Close the back of a noodle machine's sheet steel hood with a cover that a fitter can take off to reach the chains. The opening is 647 mm wide inside and 636.5 mm high above the base, with upper inside corners of 18.5 mm radius. Measure heights from the base. The hood's side walls are 1.5 mm thick and end flush with the cover's outer face.

Four 4.2 mm tapping screws come in through the side walls, 12 mm in front of the rear edge, 60 and 580 mm up. A 0.75 kW motor inside needs cooling air. Chains run behind the cover from about 190 mm upward, and fingers must not reach them. Flour dust and damp wiping. The hood is powder-coated and the cover should match. The motor runs on 400 V, so the cover gets an earth wire of its own, on an M5 stud welded to its inner face 420 mm up. 100 a year.

The screws come from the sides, so the cover needs side lips. I bend it from 1.5 mm DC01 sheet, which folds easily and takes the same coat as the hood. It is laser-cut, with two bends. The earth stud is a bought part and not in the model. It is welded on at x = 200 before coating, and its thread and flange are masked, so that the wire's lug lies on bare metal.

It is 645.6 mm wide, 0.7 mm clear of each wall. Both are coated, and about 0.08 mm of powder on each of the two faces leaves about 0.5 mm a side. With only 0.2 mm clear of bare metal, 0.04 mm would be left, less than folding can hold, and the cover could bind and scrape. The lips run 24 mm forward, with the 3.2 mm pilot holes at their middle. They also stiffen the large flat sheet.

The lips stop at 618 mm, where the hood's corners begin to curve. Above that only a flat tongue goes on, to 635 mm, with 15 mm corner radii. It follows the hood's corners with 1.5 to 3.7 mm of clearance and needs no curved lip.

For air there are ten slots of 70 x 6 mm in two columns, 40 to 120 mm up. That is below the lowest chain, and the slots are too narrow for a finger.

The model, in CadQuery:

```python
"""Noodle back."""

import cadquery as cq

SHEET = 1.5

SHELL_X, SHELL_D, SHELL_H, SHELL_R = (-197, 453), 392, 638, 20
NOODLE_BACK_SCREWS = [(SHELL_D - 12, z) for z in (60, 580)]  # (y, z), in both side walls

INNER_X = (SHELL_X[0] + SHEET, SHELL_X[1] - SHEET)
BACK_PLAY = 0.7  # at each side wall, before both are coated

x0, x1 = INNER_X[0] + BACK_PLAY, INNER_X[1] - BACK_PLAY
middle, width = (x0 + x1) / 2, x1 - x0
height = SHELL_H - SHELL_R - 1
top = SHELL_H - 2 * SHEET

# The folded sheet: a back with a flange along each side
inside = (
    cq.Workplane("XY", origin=(middle, SHELL_D - 24, 1))
    .box(width - 2 * SHEET, 24 - SHEET, height, centered=(True, False, False))
    .edges("|Z and >Y")
    .fillet(SHEET)
)
body = (
    cq.Workplane("XY", origin=(middle, SHELL_D - 24, 1))
    .box(width, 24, height, centered=(True, False, False))
    .edges("|Z and >Y")
    .fillet(2 * SHEET)
    .cut(inside)
)

# The flat tongue above the flanges
tongue = (
    cq.Workplane("XY", origin=(middle, SHELL_D - SHEET, top - SHELL_R))
    .box(width - 4 * SHEET, SHEET, SHELL_R, centered=(True, False, False))
    .edges("|Y and >Z")
    .fillet(SHELL_R - 5)
)
body = body.union(tongue)

# Vent slots
slots = (
    cq.Workplane("XZ", origin=(0, SHELL_D + SHEET, 0))
    .pushPoints([(x, z) for x in (250, 350) for z in range(40, 140, 20)])
    .slot2D(70, 6)
    .extrude(4 * SHEET)
)

# Screw holes through both flanges
screws = (
    cq.Workplane("YZ", origin=(SHELL_X[0], 0, 0))
    .pushPoints(NOODLE_BACK_SCREWS)
    .circle(3.2 / 2)
    .extrude(SHELL_X[1] - SHELL_X[0])
)

result = body.cut(slots).cut(screws)
```
